This bar carries a scanner's 0.9 kg camera head, whose weight hangs up to 123 mm to one side. Datum: head's pivot; x along the bar, y across, inner face z = 0.

- Frame joint: the upright is 12 thick with its outer half left standing, from x = -178 to -235. Faces must end flush. M5 threads at x = -225 and -187, y = ±13; 4 mm dowels at x = -216 and -196, y = 0.
- Pivot: 14 mm bush, 7.5 long; thrust bearings 24 x 4, one flush with the inner face, one on the outer. Preload 740 N.
- A lever on the inner face turns 5 degrees. It needs a fixed 4 mm pin at (-99.6, -8.7) and a passage for a 5 mm clamp bolt, 85 from the pivot at 188 degrees. Four 5.7 mm screw heads protrude from it on a 35 circle, at 45 degrees to x.
- Three leads, up to 4 mm, run along the outer face and cross to the inner side near the pivot. A nylon clamp, 5 mm high, holds them just before they cross; its M3 screw is at (-65, -5.5).
- Covers: M3 screws at (-120, 15.5), (29, 0).
- 1,500 yearly; no casting tools.

The cameras hang on this bar, so it must be stiff and its holes true to each other. I mill it from 6061 plate, 12 mm thick and 44 wide. All the locating holes are cut from the inner face in one set-up.

At the frame end half the thickness is cut away for a lap joint, so both faces run on flush. At the pivot a seat 24.5 wide and 4 deep takes the inner thrust bearing and leaves 8 mm for the bush. The clamp's slot is 15.5 long; the bolt needs 85 mm x 5 degrees + 5 = 12.4, so only the pin stops the lever. The face round the pivot is relieved by 0.5 mm, which leaves the lever bearing near its clamp. Four 8 mm holes clear the screw heads as they move.

The leads lie in a channel 6 deep and pass through a window beside the pivot. It leaves limbs of 10 mm or more above and below.

The model, in build123d:

```python
"""Spine. Along x from the pivot; z = 0 is its inner face. The harness lies in its outer face, under the tower's shell."""

import math
from build123d import *

CLEARANCE = {2: 2.4, 2.5: 2.9, 3: 3.4, 4: 4.5, 5: 5.5}
SUNK_HEAD = 2.24  # ISO 10642: head over thread diameter
DOWEL = 4
DOWEL_FIT = 0.03
DOWEL_TIGHT = DOWEL - DOWEL_FIT
DOWEL_FREE = DOWEL + DOWEL_FIT
SPINE_SLOPE = 14


def polar(radius, angle, centre=(0, 0)):
    return (centre[0] + radius * math.cos(math.radians(angle)), centre[1] + radius * math.sin(math.radians(angle)))


def circle_of(radius, count, start=0, centre=(0, 0)):
    return [polar(radius, start + 360 * k / count, centre) for k in range(count)]


def corners_of(width, height, centre=(0, 0)):
    return [(centre[0] + a * width / 2, centre[1] + b * height / 2) for a, b in ((-1, -1), (1, -1), (1, 1), (-1, 1))]


SPINE_SCREWS = [(-120, 15.5), (29, 0)]
FRAME_T = 12
SPINE_W, SPINE_FROM, SPINE_TO, LAP_TO = 44, -235, 36, -178
LAP_BOLTS, LAP_DOWELS = corners_of(38, 26, (-206, 0)), [(-216, 0), (-196, 0)]
CHANNEL_FROM, BAY_FROM, SPINE_WINDOW_FROM, CHANNEL_TO, CHANNEL_DEPTH = -170, -73, -52, -21, 6
BAY_LOW, CHANNEL_LOW, CHANNEL_HIGH = -12, -2, 11.5  # the channel passes above the head's lock, and widens to a bay for its cable clamp
CHANNEL_END = [(CHANNEL_TO, BAY_LOW, 6), (CHANNEL_TO, CHANNEL_HIGH, 6)]
CHANNEL = [(CHANNEL_FROM, CHANNEL_LOW, 6), (BAY_FROM, CHANNEL_LOW, 3), (BAY_FROM, BAY_LOW, 5.5), *CHANNEL_END, (CHANNEL_FROM, CHANNEL_HIGH, 6)]
SPINE_WINDOW = [(SPINE_WINDOW_FROM, BAY_LOW, 6), *CHANNEL_END, (SPINE_WINDOW_FROM, CHANNEL_HIGH, 6)]
SPINE_CLAMP = (-65, -5.5)
HEAD_TILT, TILT_RANGE = 8, 5
OPTICS_DIP = 3  # of the bench within its covers: the lowered head looks at the crossing of the stage's axes
HUB_FLANGE_D = 42
BUSH_D = 14
THRUST_T = 4
THRUST_SEAT = 24.5
LEVER_BOLTS = circle_of(17.5, 4, 45)
LEVER_RELIEF, LEVER_HEAD_ROOM = 0.5, 8  # in the spine: the blade bears only near its clamp, and its screws' heads run free
MID_TILT = HEAD_TILT + OPTICS_DIP - SPINE_SLOPE + TILT_RANGE / 2  # of the hub on the spine, half way between the stops
TILT_STOP_R = 100
TILT_STOP_WAY = 185
TILT_STOP = polar(TILT_STOP_R, TILT_STOP_WAY)
TILT_LOCK_R, TILT_LOCK_WAY, LOCK_SLOT = 85, 188, (6.5, 15.5, 2.5)
TILT_LOCK = Location(polar(TILT_LOCK_R, TILT_LOCK_WAY), TILT_LOCK_WAY)
DOWN = (Align.CENTER, Align.CENTER, Align.MAX)


def outline(corners, inset=0, open_end=False):
    """A face through corners (x, y, radius), counter-clockwise, drawn in by inset; an open end, the closing edge, stays."""
    count, points = len(corners), [Vector(*c[:2]) for c in corners]
    ways = [(points[(k + 1) % count] - points[k]).normalized() for k in range(count)]
    shifts = [inset] * (count - 1) + [0 if open_end else inset]
    runs = []
    for k in range(count):
        a, b = ways[k - 1], ways[k]
        turn = a.cross(b).Z
        corner = points[k] + (b * shifts[k - 1] - a * shifts[k]) / turn
        if not corners[k][2]:
            runs.append([corner])
            continue
        radius = max(corners[k][2] - math.copysign(1, turn) * inset, 1)
        half = math.acos(a.dot(b)) / 2
        middle = corner + (b - a).normalized() * radius * (1 / math.cos(half) - 1)
        runs.append([corner - a * radius * math.tan(half), middle, corner + b * radius * math.tan(half)])
    edges = []
    for run, following in zip(runs, runs[1:] + runs[:1]):
        if len(run) == 3:
            edges.append(Edge.make_three_point_arc(*run))
        edges.append(Edge.make_line(run[-1], following[0]))
    return Face(Wire(edges))


def placed(place, points):
    """Points (x, y) as they lie once moved by place."""
    return [tuple((place * Pos(*p)).position)[:2] for p in points]


def sunk(d, depth):
    """A clearance hole for a countersunk screw."""
    Cylinder(CLEARANCE[d] / 2, depth, align=DOWN, mode=Mode.SUBTRACT)
    Cone(d / 2, SUNK_HEAD * d / 2, (SUNK_HEAD - 1) * d / 2, align=DOWN, mode=Mode.SUBTRACT)


def raised(face, z0, z1, mode=Mode.ADD):
    extrude(face.moved(Pos(0, 0, z0)), z1 - z0, dir=(0, 0, 1), mode=mode)


def rectangle(width, height, radius, centre=(0, 0)):
    return outline([(*p, radius) for p in corners_of(width, height, centre)])


SPINE_PLAN = [(SPINE_FROM, -SPINE_W / 2, 6), (SPINE_TO, -SPINE_W / 2, 16), (SPINE_TO, SPINE_W / 2, 20), (SPINE_FROM, SPINE_W / 2, 3)]
SPINE_REBATE = [(SPINE_FROM - 10, -SPINE_W / 2 - 10, 0), (LAP_TO + 0.3, -SPINE_W / 2 - 10, 0), (LAP_TO + 0.3, SPINE_W / 2 + 10, 0), (SPINE_FROM - 10, SPINE_W / 2 + 10, 0)]
SPINE_RELIEF = [(x, side * (SPINE_W / 2 + 6), 0) for x, side in ((BAY_FROM, -1), (HUB_FLANGE_D / 2 + 2, -1), (HUB_FLANGE_D / 2 + 2, 1), (BAY_FROM, 1))]
LEVER_HEADS = placed(Rot(0, 0, MID_TILT), LEVER_BOLTS)


def lock_slot():
    """It is longer than the lock bolt's travel, so that only the stop pin ends the tilt."""
    return TILT_LOCK * rectangle(*LOCK_SLOT)


with BuildPart() as spine:
    raised(outline(SPINE_PLAN), -FRAME_T, 0)
    raised(outline(CHANNEL), -FRAME_T, CHANNEL_DEPTH - FRAME_T, Mode.SUBTRACT)
    raised(outline(SPINE_WINDOW), -FRAME_T, 0, Mode.SUBTRACT)
    raised(lock_slot(), -FRAME_T, 0, Mode.SUBTRACT)
    raised(outline(SPINE_RELIEF), -LEVER_RELIEF, 0, Mode.SUBTRACT)
    raised(outline(SPINE_REBATE), -FRAME_T, -FRAME_T / 2, Mode.SUBTRACT)
    with Locations(*LAP_BOLTS):
        sunk(5, FRAME_T)
    CounterBoreHole(BUSH_D / 2, THRUST_SEAT / 2, THRUST_T)
    for points, d in ((LEVER_HEADS, LEVER_HEAD_ROOM), ([TILT_STOP], DOWEL_TIGHT), (LAP_DOWELS, DOWEL_FREE), (SPINE_SCREWS, CLEARANCE[3]), ([SPINE_CLAMP], 3)):
        with Locations(*points):
            Hole(d / 2)

result = spine.part
```
